Closes the battery bay in the underside of a robotic mower and keeps the pack from rattling. Datum: the bay's middle; heights above the lawn.

- Chassis face at z = 58, with M4 threads at x = 0 and ±54, y = ±32.
- Foam gasket against that face: 140 × 80 mm with corners of 8, 3 thick; opening 122 × 46.5, and Ø8.5 holes at the screws. It seals when squeezed by about a third.
- Pack: 116 × 42 mm, 560 g, underside at z = 60.8, with a foam pad 54 × 40 × 3 under its middle.
- Button-head screws, heads 2.2 high, must not catch on stones or roots.
- At least 45 mm stays free above the lawn.
- Splashing water, wet grass; 30,000 a year, opened only for battery changes.

A seal that depends on how hard someone turns six screws won't stay tight. So a Ø8 boss at each screw stands 1.95 above the plate and lands on the chassis: the 3 mm gasket is then squeezed by 35%, whatever the torque.

The plate is 3 thick and has the gasket's outline. A rim 4 deep and 2.4 thick runs round its underside. It stiffens the plate between the screws, and the 2.2 high heads lie behind it. The lowest point is 49 above the lawn.

Inside, five ribs 9 apart rise 2.5 from the plate and press the pack's pad from 3 to 2.25. This holds the pack up without a hard contact. The ribs also stiffen the middle of the plate.

I mould it in PP-GF30, which doesn't swell in wet grass. All features draw vertically, so the mould needs no slide.

CAD program (build123d, mm):

```python
"""Battery hatch. x to the mower's left, y to the rear, z up from the lawn; y = 0 is at the rear axle, and the bay's middle at y = 59."""

import math
from build123d import *

def both(places):
    """The places, and their mirror images on the right side."""
    return [(side * p[0], *p[1:]) for p in places for side in ((1, -1) if p[0] else (1,))]


def oblong(x0, x1, y0, y1, r=0):
    return [(x0, y0, r), (x1, y0, r), (x1, y1, r), (x0, y1, r)]


def centred(width, length, r=0, x=0, y=0):
    return oblong(x - width / 2, x + width / 2, y - length / 2, y + length / 2, r)


DRAFT = 1
TUB_WELL = 58
BATTERY = (116, 42, 70)
BAY_Y = 59
PAD_T = 3
GASKET_T = 3
HATCH_T = 3
BATTERY_Z, HATCH_Z = 60.8, TUB_WELL - 0.65 * GASKET_T
HATCH = centred(140, 80, 8, 0, BAY_Y)
HATCH_RIM = 4
HATCH_SCREWS = both([(x, BAY_Y + y) for x in (0, 54) for y in (-32, 32)])


def tan(degrees):
    return math.tan(math.radians(degrees))


def border(corners, grow=0.0):
    """Lines and arcs through corners (x, y, radius), anticlockwise, moved out all round by grow."""
    points, edges, ends = [Vector(c[0], c[1]) for c in corners], [], []
    for k, corner in enumerate(corners):
        a, b = (points[k] - points[k - 1]).normalized(), (points[(k + 1) % len(points)] - points[k]).normalized()
        turn = math.atan2(a.cross(b).Z, a.dot(b))
        at = points[k] + Vector(a.Y + b.Y, -a.X - b.X) * (grow / (1 + a.dot(b)))
        r = max(corner[2] + math.copysign(1, turn) * grow, 0.3) if len(corner) > 2 and corner[2] else 0
        back = r * math.tan(abs(turn) / 2)
        ends.append((at - a * back, at + b * back, a))
    for k, (start, end, way) in enumerate(ends):
        edges.append(Edge.make_line(ends[k - 1][1], start))
        if (end - start).length > 1e-6:
            edges.append(Edge.make_tangent_arc(start, way, end))
    return edges


def outline(corners, grow=0.0, plane=Plane.XY):
    return plane * Face(Wire(border(corners, grow)))


def block(corners, z0, z1, draft=DRAFT, grow=0.0):
    """The outline at z0, drawn to z1 and narrowing by the draft on the way."""
    face = outline(corners, grow)
    face = face if face.normal_at().Z > 0 else -face
    solid = Solid.extrude_taper(face, (0, 0, abs(z1 - z0)), draft) if draft else Solid.extrude(face, (0, 0, abs(z1 - z0)))
    return Pos(0, 0, z0) * (solid if z1 > z0 else solid.mirror(Plane.XY))


def peg(x, y, z0, z1, d, draft=0):
    """A round of diameter d at z0 that widens by the draft toward z1."""
    plane, height = Plane((x, y, z0), z_dir=(0, 0, z1 - z0)), abs(z1 - z0)
    return Solid.make_cone(d / 2, d / 2 + height * tan(draft), height, plane) if draft else Solid.make_cylinder(d / 2, height, plane)


def rib(a, b, z0, z1, t=1.6):
    """A rib from a to b, t thick at its root z0."""
    length, angle = math.dist(a, b), math.degrees(math.atan2(b[1] - a[1], b[0] - a[0]))
    return Pos(*a) * Rot(0, 0, angle) * block(oblong(0, length, -t / 2, t / 2), z0, z1, 0.6)


def cut(*shapes):
    add(list(shapes), mode=Mode.SUBTRACT)


with BuildPart() as hatch:
    add(block(HATCH, HATCH_Z, HATCH_Z - HATCH_T - HATCH_RIM))
    cut(block(HATCH, HATCH_Z - HATCH_T - HATCH_RIM, HATCH_Z - HATCH_T, DRAFT, -2.4))
    add([*[peg(x, y, HATCH_Z - 1, TUB_WELL, 8) for x, y in HATCH_SCREWS], *[rib((-BATTERY[0] / 2, BAY_Y + y), (BATTERY[0] / 2, BAY_Y + y), HATCH_Z - 1, BATTERY_Z - 0.75 * PAD_T, 2) for y in (-18, -9, 0, 9, 18)]])
    cut(*[peg(x, y, HATCH_Z - HATCH_T, TUB_WELL, 4.5) for x, y in HATCH_SCREWS])

result = hatch.part
```
